- Job: end piece of a vacuum bellows coupling. It bolts to the machine and carries the bellows core.
- Datum: the machine's flat face, z = 0, and the bellows axis.
- Machine side: an O-ring in that face needs a smooth flat track from 46 to 54.5 mm diameter. Four tapped M5 holes sit on a 61 mm circle, 90° apart; ISO 4762 screws with 9 mm washers enter from the bellows side.
- Surroundings: 78 mm of room across; a block stands 30 mm from the axis, midway between two screws, and tilting in use can bring this part 1.6 mm nearer to it.
- Bellows side: the end diaphragm is 0.1 mm steel foil, 51 mm outside, joined vacuum-tight at its rim, at most 10 mm from the datum. Its ripples lie inside about 47 mm diameter and dip towards this part; leave 0.5 mm for them at 45 mm.
- Keep 28 mm clear through the middle.
- Load: 142 N axial pull, 1 bar outside, high vacuum inside, 130 °C bake.
- Mass: 80 g at most.
- 600 a year.

Sealing to 0.1 mm foil governs the shape. A solid edge would not melt before the foil burns, so the hub ends in a lip 0.3 mm thick, with a groove 1.5 mm wide and 0.8 mm deep behind it to hold the heat there. The lip is 51 mm across, like the foil. Its end is flat for 1 mm, then falls 0.7 mm to the bore, clear of the ripples.

The material is 316L, which welds well and can stay bare in vacuum. The part is turned from bar, with flat and holes milled, and the lip cut last so that no jaw grips it.

A 45 mm bore with 0.3 mm chamfers leaves a sealing face from 45.6 to 54.9 mm. The plate is 70 mm across, just enough for 9 mm washers on the 61 mm circle. At 4 mm thick the part weighs about 72 g; 6 mm would add some 30 g. The flat at 28 mm clears the block.

The model, in OpenSCAD:

```openscad
// Flange. Sealing face on z = 0, weld lip on top, flat toward -y.

$fn = 192;

FLANGE_D = 70;
FLANGE_T = 4;
BORE_D = 45;
FLAT = 28;  // from the axis
EDGE = 0.3;  // chamfer of rim, bore and holes
HOLES = 4;
HOLE_D = 5.5;  // ISO 273 medium clearance for M5; beside the hub there is room for ISO 4762 heads on ISO 7092 washers
HOLE_CIRCLE = 61;
HOLE_START = 45;  // the flat lies midway between two holes
HUB_H = 3.4;
HUB_FILLET = 0.4;
LIP_T = 0.3;  // thin enough to melt together with the foil
LIP_W = 1;  // flat that backs the end diaphragm behind its seam
RELIEF_W = 1.5;  // groove that keeps the weld's heat in the lip
RELIEF_DEPTH = 0.8;
DISH = 0.7;  // the hub's end falls toward the bore, clear of the ripples
FOLD_OD = 51;
FLANGE_H = FLANGE_T + HUB_H;
eps = 0.01;

module hole_places() {
    for (i = [0 : HOLES - 1])
        rotate(HOLE_START + i * 360 / HOLES)
            translate([HOLE_CIRCLE / 2, 0, 0])
                children();
}

module outline(inset = 0) {
    intersection() {
        circle(d = FLANGE_D - 2 * inset);
        translate([-FLANGE_D / 2, -FLAT + inset])
            square([FLANGE_D, FLANGE_D / 2 + FLAT]);
    }
}

// Through hole, chamfered at both ends
module hole() {
    r = HOLE_D / 2;
    rotate_extrude()
        polygon([
            [0, -eps], [r + EDGE, -eps], [r + EDGE, 0], [r, EDGE],
            [r, FLANGE_T - EDGE], [r + EDGE, FLANGE_T],
            [r + EDGE, FLANGE_T + eps], [0, FLANGE_T + eps]
        ]);
}

module plate() {
    difference() {
        hull() {
            linear_extrude(FLANGE_T)
                outline(EDGE);
            translate([0, 0, EDGE])
                linear_extrude(FLANGE_T - 2 * EDGE)
                    outline();
        }
        hole_places()
            hole();
    }
}

module hub() {
    r = FOLD_OD / 2;
    rotate_extrude()
        polygon(concat(
            [[0, FLANGE_T - eps], [r + HUB_FILLET, FLANGE_T - eps]],
            [for (a = [270 : -7.5 : 180])
                [r + HUB_FILLET + HUB_FILLET * cos(a),
                 FLANGE_T + HUB_FILLET + HUB_FILLET * sin(a)]],
            [[r, FLANGE_H], [0, FLANGE_H]]
        ));
}

// Bore with its chamfer and dish, and the groove behind the lip
module bore_and_groove() {
    bore = BORE_D / 2;
    rotate_extrude() {
        polygon([
            [0, -eps], [bore + EDGE, -eps], [bore + EDGE, 0], [bore, EDGE],
            [bore, FLANGE_H - DISH], [FOLD_OD / 2 - LIP_W, FLANGE_H],
            [FOLD_OD / 2 - LIP_W, FLANGE_H + eps], [0, FLANGE_H + eps]
        ]);
        translate([FOLD_OD / 2 - RELIEF_DEPTH, FLANGE_H - LIP_T - RELIEF_W])
            square([RELIEF_DEPTH + eps, RELIEF_W]);
    }
}

difference() {
    union() {
        plate();
        hub();
    }
    bore_and_groove();
}
```
